The syringe that lifts a toy crane's boom stands upright, nozzle down, in a frame that rocks on two discs. Its barrel slips freely through the frame's plate, so something under that plate has to hold it up. That is this part.

From the rocking axis, downward:
- The barrel's end face, 14.5 mm across, is at 1.5 mm, level with the frame plate's underside.
- The nozzle is 10 mm long, 4.6 mm in diameter at its root and tapering.
- The discs are 3 mm thick, with inner faces 42 mm apart. Each has an opening 8.15 mm wide that reaches down to 4.7 mm.
- A tube with a 6 mm outside diameter is pushed up the nozzle against the part. It needs 7 mm of nozzle to grip.

Loads: 30 N down when the child pushes hard; 13 N up, through the tube's end, when the child pulls. No glue or tools. 10,000 a year.

The tube needs 7 of the nozzle's 10 mm, which leaves 3 mm for the seat. A plate of 3 mm MDF, cut by laser, fits exactly and also fills the discs' openings under the frame.

The body is 41.7 mm long, 0.3 mm less than the gap between the discs. An 8 mm tenon at each end, 3.15 mm long, keys into a disc. The frame above and the discs' openings below trap it, so it needs no fastener of its own.

The hole is 4.75 mm: the nozzle's root passes, while the barrel's end above and the 6 mm tube below both bear on the board.

The downward push sets the width. With 30 N in the middle, the moment is 30 x 41.7/4 = 313 N mm. At 20 mm wide, less the hole, the stress is about 14 N/mm². Standard thin MDF must reach 23, so this holds, but it is a part to test under a hard push.

The part in OpenSCAD (millimetres):

```openscad
// Barrel seat. The origin is the middle of the plate, 3 mm below the rocking axis; y runs along that axis and z is up.

$fn = 96;

SHEET = 3;
FIT = 0.15; // play of the nozzle in its hole, and how much longer a tenon is than its disc is thick
RUN = 0.3; // play of what slides along or slips through
LEAD_IN = 0.5;
NOZZLE_D = 4;
NOZZLE_L = 10;
LUER_TAPER = 0.06;
NOZZLE_ROOT_D = NOZZLE_D + LUER_TAPER * NOZZLE_L;
COLUMN_W = 48;
COLUMN_GAP = COLUMN_W - 2 * SHEET;
SEAT_W = 20;
SEAT_TAB_W = 8;
eps = 0.01;

// A plain tab with lead-ins, pointing up; its root reaches eps into the plate.
module tenon(width, length, lead = LEAD_IN) {
    h = width / 2;
    polygon([
        [h, -eps], [h, length - lead], [h - lead, length],
        [-h + lead, length], [-h, length - lead], [-h, -eps]
    ]);
}

// Gives the sketch the board's thickness, half to each side.
module board(thickness = SHEET) {
    linear_extrude(height = thickness, center = true)
        children();
}

module seat() {
    length = COLUMN_GAP - RUN;
    board()
        difference() {
            union() {
                square([SEAT_W, length], center = true);
                for (angle = [0, 180])
                    rotate(angle)
                        translate([0, length / 2])
                            tenon(SEAT_TAB_W, SHEET + FIT);
            }
            circle(d = NOZZLE_ROOT_D + FIT);
        }
}

seat();
```
